A flexible seal has to close the gap between a mower's floor and the round cup of its cutting motor, against water jets and wet clippings, while the cup moves. From the floor's upper face and the cup's axis, the floor has a hole 113 mm across, over which a flat ring of the same bore is screwed at 67 mm radius with a gap of 1 mm; the cup offers a seat 69.5 mm across between 27.5 and 36 mm below the floor at middle height, for a 7 mm band clamp, with a plate 1 mm beneath it. The cup goes 15 mm down and 29 mm up from there and up to 6 mm sideways, and it rests with only about 6 N, so the seal may take 2 N at most; 20,000 are needed a year.

With 2 N to spend, the rubber must roll and never stretch. I press it from soft EPDM of about 40 Shore A, which stands weather, with a wall of only 0.8 mm.

Between cup and floor the wall rises, falls and rises again. These folds measure about 65 mm along the wall. At the lowest position the straight distance is only 47 mm, so there is slack for the sideways movement too. The force is still to be tested.

The ends are thicker. The neck is 1.3 mm thick for the band clamp, and a lip at its foot is pinched in the 1 mm gap over the plate. At the floor only a bead 1 mm wide and 1.3 mm high is squeezed, by 23%. A wide flange would push harder and bow the floor between the screws.

The mould parts along the middle of the wall, and the soft piece is peeled off.

The part in build123d (millimetres):

```python
"""Bellows, drawn at middle height round the cup's axis. z = 0 is the ground; the floor's upper face is at z = 103."""

import math
from build123d import *

CUT_Z = 45
WALL = 3


def oblong(x, y, length, width, r):
    return [(x + a * length / 2, y + b * width / 2, r) for a, b in ((1, 1), (-1, 1), (-1, -1), (1, -1))]


def outline(corners, inset=0, shrink=0):
    """A sketch on XY through corners (x, y) or (x, y, radius), moved in by inset. Radii that a further shrink would use up are left sharp."""
    if sum(a[0] * b[1] - a[1] * b[0] for a, b in zip(corners, [*corners[1:], corners[0]])) < 0:
        corners = corners[::-1]
    points, ends, edges = [Vector(*c[:2]) for c in corners], [], []
    for k, corner in enumerate(corners):
        come, go = (points[k] - points[k - 1]).normalized(), (points[(k + 1) % len(points)] - points[k]).normalized()
        turn = math.atan2(come.cross(go).Z, come.dot(go))
        inward, convex = Vector(-come.Y - go.Y, come.X + go.X).normalized(), math.copysign(1, turn)
        at, r = points[k] + inward * (inset / math.cos(turn / 2)), corner[2] - convex * inset if corner[2:] else 0
        r = r if min(r, r - convex * shrink) > 0.2 else 0
        run = r * abs(math.tan(turn / 2))
        ends.append((r, at - come * run, at + inward * convex * (r / math.cos(turn / 2) - r), at + go * run))
    for (r, start, middle, end), following in zip(ends, ends[1:] + ends[:1]):
        edges += [Edge.make_three_point_arc(start, middle, end)] if r else []
        edges.append(Edge.make_line(end, following[1]))
    return Face(Wire(edges))


FLOOR_Z = 100
GUARD_Z = CUT_Z + 18
CUP_Z = GUARD_Z + WALL
BELLOWS_WALL, BELLOWS_RIM, BELLOWS_NECK = 0.8, 1.3, (35.2, CUP_Z + 9.5)
BELLOWS_EDGE, BELLOWS_BEAD = 63.6, 1  # the ring squeezes only a narrow bead, which doesn't bow the floor between the screws
BELLOWS_FOLDS = [(35.3, BELLOWS_NECK[1], 6), (39, 111, 2.2), (49, 83, 2), (54.3, FLOOR_Z + WALL + BELLOWS_RIM / 2, 1.5)]  # the middle of the wall: r, z, radius

(r, top), half, floor = BELLOWS_NECK, BELLOWS_RIM / 2, FLOOR_Z + WALL
with BuildPart() as part:
    with BuildSketch(Plane.XZ):
        with BuildLine():
            FilletPolyline((r, CUP_Z + half), *[fold[:2] for fold in BELLOWS_FOLDS], (BELLOWS_EDGE - BELLOWS_BEAD / 2, floor + half), radius=[fold[2] for fold in BELLOWS_FOLDS])
        trace(line_width=BELLOWS_WALL)
        # the neck with its lip, and the flange's bead
        add(outline([(r - 3, CUP_Z), (r + half, CUP_Z), (r + half + 0.1, top - 0.5), (r - half + 0.1, top - 0.5), (r - half, CUP_Z + BELLOWS_RIM), (r - 3, CUP_Z + BELLOWS_RIM)]))
        add(outline(oblong(BELLOWS_EDGE - BELLOWS_BEAD / 2, floor + half, BELLOWS_BEAD, BELLOWS_RIM, 0)))
    revolve(axis=Axis.Z)

result = part.part
```
